A pole-mounted breaker stands on two cross-arms by a left and a right foot of opposite hand. This is the left one, 3,000 a year. Origin: under the tank's centre, at the cross-arms' top; x right, y back.

- Cross-arm bolts: M16 with 30 mm washers, at x = -166, y = -270 and +130.
- The tank is 478 mm square. Its floor, 3 mm of stainless sheet, has its underside at z = 70 and must be held down by the foot.
- Three flat ties, 25 mm high, butt against the foot at x = -140, y = -234, -67.5 and +67.5, directly under the floor's level.
- With the line pulling on one side only, the foot carries about 4 kN down or 1 kN up.
- When the tank is pumped empty, the floor pulls the foot up with about 9 kN, spread from front wall to rear wall. The foot must stiffen it over that whole length.
- Outdoors, without upkeep. Handled by hand; too long for the deburring drum.

Besides standing on two bolts, this foot has to act as a beam under the thin floor. A channel does both: laser-cut from 4 mm stainless 304, bent twice with no die of its own, and welded to the floor. The right foot is its mirror image, so the same flat blank serves both, bent the other way.

The web is 70 mm high, with its back at x = -140 for the ties. Sole and top flange point outward, which leaves the bolts open to a spanner from the side, with 62 mm between the flanges. The sole is 44 mm wide, so a 30 mm washer lies flat between the bend and the edge.

The slots are 20 x 18 mm, longer across the breaker, to take up scatter between the cross-arms' holes.

The sole ends 25 mm behind the rear bolt. From there web and top flange run on to the rear wall, and the web tapers from 58 to 25 mm, as the bending falls toward the wall. Cut edges are brushed to 0.25 mm.

CAD program (CadQuery, mm):

```python
"""Left foot. The right foot's blank, bent the other way.

The origin lies under the web's back, midway between the two bolts: at the brief's x = -140, y = -70, z = 0.
"""

import cadquery as cq

SIDES = (-1, 1)
EDGE_BREAK = 0.25  # brushed onto the cut edges of sheet that is too large to tumble
TANK_HALF = 239
FLOOR_Z = 70
FOOT_WEB_X = 140
FOOT_WIDE = 44
FOOT_TOP_WIDE = 32
FOOT_T = 4
FOOT_SLOT_X = 166
FOOT_SLOT_Y = -270
FOOT_PITCH = 400
FOOT_END = 25
FOOT_TAIL = 25  # height of its web under the rear wall
FOOT_SLOT = (20, 18)


def make_foot(edge=EDGE_BREAK):
    """It stiffens the floor from wall to wall: behind its sole the web tapers on to the rear wall."""
    end, tail = FOOT_PITCH / 2 + FOOT_END, TANK_HALF - FOOT_SLOT_Y - FOOT_PITCH / 2
    slot_x = FOOT_SLOT_X - FOOT_WEB_X

    # bent strip: inner radius FOOT_T, outer radius 2 * FOOT_T
    strip = (
        cq.Workplane("XZ", origin=(0, tail, 0))
        .polyline([
            (0, 0), (FOOT_WIDE, 0), (FOOT_WIDE, FOOT_T), (FOOT_T, FOOT_T),
            (FOOT_T, FLOOR_Z - FOOT_T), (FOOT_TOP_WIDE, FLOOR_Z - FOOT_T), (FOOT_TOP_WIDE, FLOOR_Z), (0, FLOOR_Z),
        ])
        .close()
        .extrude(tail + end)
        .edges("|Y").filter(lambda e: abs(e.Center().x - FOOT_T) < 0.01).fillet(FOOT_T)
        .edges("|Y").filter(lambda e: abs(e.Center().x) < 0.01).fillet(2 * FOOT_T)
    )
    side = (
        cq.Workplane("YZ")
        .polyline([(-end, 0), (end, 0), (end, 3 * FOOT_T), (tail, FLOOR_Z - FOOT_TAIL), (tail, FLOOR_Z), (-end, FLOOR_Z)])
        .close()
        .extrude(FOOT_WIDE)
    )
    slots = (
        cq.Workplane("XY")
        .pushPoints([(slot_x, s * FOOT_PITCH / 2) for s in SIDES])
        .slot2D(*FOOT_SLOT)  # for M16
        .extrude(FOOT_T)
    )
    body = strip.intersect(side).cut(slots)

    # the square-cut edges: not the bend lines, the slots' tangent lines or the web's two blunt corners
    cut_edges = (
        body.edges("|X").filter(lambda e: e.Center().x > FOOT_T).vals()
        + body.edges("|Y").filter(lambda e: e.Center().x > 3 * FOOT_T).vals()
        + body.edges("|Z").filter(lambda e: abs(e.Center().x - slot_x) > 2).vals()
        + body.edges("not (|X or |Y or |Z)").vals()
    )
    return body.newObject(cut_edges).chamfer(edge)


result = make_foot().mirror("YZ")
```
